Gas in a refrigerator's cylinder has to pass through the displacer, not round it. The ring asked for here shuts that gap at the warm end.
- It slides in a honed steel bore of 82 mm, over a 25 mm stroke at 120 rpm.
- It sits in a groove 4 mm wide with a root diameter of 73.9 mm. One side of the groove can be taken off for fitting.
- A 73.5 × 3 mm O-ring lies on the root and presses the ring outward. It should be squeezed by about 15%.
- The ring is pushed over the O-ring from one end and must not cut it.
- The pressure difference is about half a bar, in both directions.
- Dry helium near room temperature, no oil. It should last a year of continuous running.

Running dry for a year calls for a filled PTFE seal grade. The groove opens, so the ring can be whole, with no split to leak.

It is 82 mm outside and 79 mm inside. The O-ring then has (79 − 73.9) / 2 = 2.55 mm of room, a squeeze of 0.45 mm or 15%. A width of 3.8 mm leaves 0.2 mm in the groove, so the ring moves freely outward as it wears.

One inner edge has a 20 degree lead-in, 1.3 mm long. It opens the bore by 0.47 mm a side, just more than the squeeze, so the O-ring is pressed down gradually. Both edges of the lead-in are rounded to 0.3 mm. This end goes on first.

The ring is turned, with the lead-in cut in the same chucking as the sealing faces.

CAD program (CadQuery, mm):

```python
"""First seal."""

from math import radians, tan
import cadquery as cq

SEAL_LEAD = 1.3
LEAD_TAPER = 2 * tan(radians(20))
LEAD_R = 0.3
BORE_1 = 82
SEAL_W = 3.8
SEAL_T = 1.5
SEAL_BORE = BORE_1 - 2 * SEAL_T
SEAL_1 = [(SEAL_BORE, 0), (BORE_1, 0), (BORE_1, SEAL_W), (SEAL_BORE + LEAD_TAPER * SEAL_LEAD, SEAL_W), (SEAL_BORE, SEAL_W - SEAL_LEAD)]

seal = (
    cq.Workplane("XZ")
    .polyline([(d / 2, z) for d, z in SEAL_1])
    .close()
    .revolve(360, (0, 0), (0, 1))
    .faces("%CONE")
    .edges("%CIRCLE")
    .fillet(LEAD_R)
)

result = seal
```
